In a motor's holding brake, six springs push this plate 0.2 mm forward onto a friction disc, and an electromagnet pulls it back. Its 12,000 pieces a year must be alike enough to keep that gap within 0.05. Dimensions are from the shaft's axis.

- Magnet: outer pole from 92 to 110 across, inner pole from 33 to 63; about 2.0 mWb passes through the plate from one to the other.
- Springs: 8.5 across, on radius 24, 140 N each, on the magnet's side.
- Friction disc: lining from 79 to 91 across, on the other side.
- Three posts, 8 across, on radius 50 at 75, 195 and 315°, guide the plate and take its half of 25 N m.
- A circlip on the shaft turns through the middle; its lugs sweep 32.7 across.
- The housing round it is bored 110 or more. About 100 °C, dry.

The plate is a magnetic path first. Flux crosses it at the inner pole's edge, through 2π × 31.5 × 6 = 1190 mm². At 2.0 mWb that is 1.7 T, which mild steel carries. A plate of 4 mm would need 2.5 T, beyond saturation.

Fine blanking from S235 gives bore, outline and forks in one stroke. Both faces are then ground, because thickness and flatness go straight into the air gap. Nickel plating protects them.

It is 108 across, so it covers most of the outer pole and stays free of the housing. The 35 mm bore clears the circlip's lugs by 1.15 and still gives every spring a full seat.

Three open forks, 8.2 wide, ride on the posts with 0.1 a side. Each takes about 12.5/(3 × 0.05) = 83 N. They end at radius 45.9, outside the lining.

CAD program (CadQuery, mm):

```python
"""Armature. Three forks ride on the spacers, which take the torque."""

import cadquery as cq

ARMATURE_D = 108
ARMATURE_T = 6
ARMATURE_BORE = 35  # the lugs of the hub's circlip turn inside it
SPACER_R = 50
SPACER_ANGLES = (75, 195, 315)
SPACER_D = 8
SPACER_PLAY = 0.2

slots = (
    cq.Workplane("XY")
    .polarArray(SPACER_R + SPACER_D / 2, SPACER_ANGLES[0], 360, 3)
    .slot2D(2 * SPACER_D + SPACER_PLAY, SPACER_D + SPACER_PLAY)
    .extrude(ARMATURE_T)
)

armature = (
    cq.Workplane("XY")
    .circle(ARMATURE_D / 2)
    .circle(ARMATURE_BORE / 2)
    .extrude(ARMATURE_T)
    .cut(slots)
)

result = armature
```
